This piece joins the suction-cup frame of a glass lifter to the hub on which it turns; 120 a year. The frame is of 50 mm square tube, welded against the plate's front. From the hub's axis, two rails have their centres 155 mm to each side, and two cross tubes theirs 220 mm up and down. The hub has a 110 mm spigot, 10 mm long, and a 16 mm flange held by six M12 × 30 screws on a 140 mm circle from the front. Behind, a 20 mm index bolt enters 10 mm deep, 97 mm from the axis, and must lock every 45°. The frame carries 800 kg panes, picked up to 100 mm off centre, outdoors.

The screws reach 30 − 16 = 14 mm past the hub's flange, so a 15 mm plate gives them nearly its whole thickness as thread and needs no nuts. It is S355, laser-cut, then tapped and drilled.

At 348 × 490 mm the plate rests on both rails and both cross tubes. It stops 6 mm short of the rails' outer faces, which leaves a land for the weld. The hub's spigot is centred in a 110.5 mm bore. Eight 20.5 mm holes at 97 mm radius take the index bolt. A pane 100 mm off centre gives 785 N m, or 8.1 kN on the bolt. Over 20 × 10 mm that is 40 MPa. Where a screw hole and an index hole line up, 10.7 mm of metal remains between them.

The part in CadQuery (millimetres):

```python
"""Frame plate."""

import math
import cadquery as cq


def polar(radius, degrees, about=(0, 0)):
    return (about[0] + radius * math.cos(math.radians(degrees)), about[1] + radius * math.sin(math.radians(degrees)))


TURN_INDEX = 97
INDEX_HOLE = 20.5
FRAME_PLATE = (490, 348)
FRAME_PLATE_T = 15
HUB_D = 110
HUB_CIRCLE = 140
HUB_BOLTS = [polar(HUB_CIRCLE / 2, 15 + 60 * k) for k in range(6)]

plate = (
    cq.Workplane("XY")
    .rect(FRAME_PLATE[1], FRAME_PLATE[0])
    .extrude(FRAME_PLATE_T)
    .edges("|Z")
    .fillet(8)
)
plate = plate.cut(cq.Workplane("XY").circle(HUB_D / 2 + 0.25).extrude(FRAME_PLATE_T))
plate = plate.cut(cq.Workplane("XY").pushPoints(HUB_BOLTS).circle(12 / 2).extrude(FRAME_PLATE_T))
plate = plate.cut(
    cq.Workplane("XY").polarArray(TURN_INDEX, 0, 360, 8).circle(INDEX_HOLE / 2).extrude(FRAME_PLATE_T)
)

result = plate
```
